When a lifeline is let go, a small centrifugal damper slows the reel. Its pinion is driven by the drum's gear rim, and two loose bronze shoes fly out and rub in a cup. Design that cup; it also carries the pinion. Datum: the damper's axis, and the ledge on the back of the case where the cup seats.

- Two M5 bolts, 21.2 and 23.0 mm from the axis and 43.1 mm apart.
- The ledge's hole is 30.4 mm wide. Round the bolts, lands of the case with radii of 8.2 and 10.0 mm reach into it.
- The gear rim turns 4.5 mm inside the ledge, above part of the hole.
- Pinion: bore 7.3 mm, narrowing inward to 6.7, from 13 mm inside the ledge to 19.3 mm outside it, kept on by a 2.9 mm tapping screw and a washer.
- Shoes: 12.4 mm outer radius, 19 mm long, ending 19.3 mm outside the ledge.

Drag is 0.24 N m at up to 3,500 rpm. Outdoors; 10,000 a year.

Cup, spindle and mounting ears can be one piece if a single core forms both bore and spindle. It is moulded in PA6 with 30% glass, parted on the seating face.

The bore is 25 mm at its floor and opens by half a degree, which the core needs and the shoes tolerate. The outside is 30 mm, so the wall is about 2.3 mm.

The spindle is 7 mm thick at its root, tapers with the pinion's bore, and is 32.8 mm long against the pinion's 32.3 mm. The screw therefore clamps its washer on the spindle and leaves the pinion 0.5 mm of end play. A hole from outside cores the spindle's root, to avoid a thick section.

Two ears, 3 mm thick, take the M5 bolts. A spigot enters the ledge's hole by 2.5 mm, 2 mm short of the gear rim. It is notched round the case's two lands with 0.2 mm of play, so the cup fits only one way round and the lands help to hold it against the drag.

The part in CadQuery (millimetres):

```python
"""Damper cup. Its spigot is notched for the lands of the rear case, which key it.

Drawn about the damper's axis. z = 0 is the case's seam and z points into the case, so the ledge lies at z = -25.
"""

from math import atan2, cos, degrees, dist, radians, sin
import cadquery as cq


def polar(radius, angle):
    return radius * cos(radians(angle)), radius * sin(radians(angle))


WALL, DRAFT = 3, 2
LEDGE = 25
BOLT_R = 113
BOLT_HOLE = 5.5
SIDE_BOLTS = [polar(BOLT_R, 200), polar(BOLT_R, -20)]
LEG_BOLT = polar(BOLT_R, 222)
DAMPER_ANGLE = 210.5
MODULE = 2
RIM_TEETH = 96
PINION_TEETH = 10
DAMPER_AT = polar(MODULE * (RIM_TEETH + PINION_TEETH) / 2, DAMPER_ANGLE)
DAMPER_D, DAMPER_BORE, DAMPER_MOUTH, DAMPER_END, SPINDLE_D, PINION_FRONT = 30, 25, -22.5, -47, 7, -12
DAMPER_BOLTS, DAMPER_WAIST = [SIDE_BOLTS[0], LEG_BOLT], 13


def level(z):
    return cq.Workplane("XY", origin=(0, 0, z))


def belt(z, a, b, radius):
    """The outline, at height z, of a belt that is laid round two equal circles."""
    return (
        level(z)
        .moveTo((a[0] + b[0]) / 2, (a[1] + b[1]) / 2)
        .slot2D(dist(a, b) + 2 * radius, 2 * radius, degrees(atan2(b[1] - a[1], b[0] - a[0])))
    )


r, bore, floor = DAMPER_D / 2, DAMPER_BORE / 2, DAMPER_END + 2.5
ears = [(x - DAMPER_AT[0], y - DAMPER_AT[1]) for x, y in DAMPER_BOLTS]

cup = (
    cq.Workplane("XZ")
    .polyline([(0, DAMPER_END), (r - 0.3, DAMPER_END), (r, -LEDGE), (r, DAMPER_MOUTH), (0, DAMPER_MOUTH)])
    .close()
    .revolve(360, (0, 0, 0), (0, 1, 0))
    .faces("<Z").edges().fillet(2)
)
cup = cup.union(belt(-LEDGE, *ears, 6).extrude(-WALL, taper=DRAFT))
cup = cup.cut(level(DAMPER_MOUTH).circle(bore + 0.2).extrude(floor - DAMPER_MOUTH, taper=0.5))

# The ledge stays whole round the damper's two bolts; the pinion just passes between these lands.
for at in ears:
    land = level(-LEDGE).moveTo(*at).circle(dist(at, (0, 0)) - DAMPER_WAIST + 0.2)
    cup = cup.cut(land.extrude(DAMPER_MOUTH + LEDGE, taper=-1))
    cup = cup.cut(belt(-LEDGE, (0, 0), at, 4).extrude(DAMPER_MOUTH + LEDGE, taper=-1))

cup = cup.union(level(floor).circle(SPINDLE_D / 2).extrude(PINION_FRONT + 0.3 - floor, taper=0.5))
cup = cup.cut(level(PINION_FRONT + 0.3).circle(1.2).extrude(-11.3, taper=0.5))
cup = cup.cut(level(DAMPER_END).circle(1.8).extrude(PINION_FRONT - 14 - DAMPER_END, taper=1))
cup = cup.cut(level(-LEDGE).pushPoints(ears).circle(BOLT_HOLE / 2).extrude(-WALL))

result = cup
```
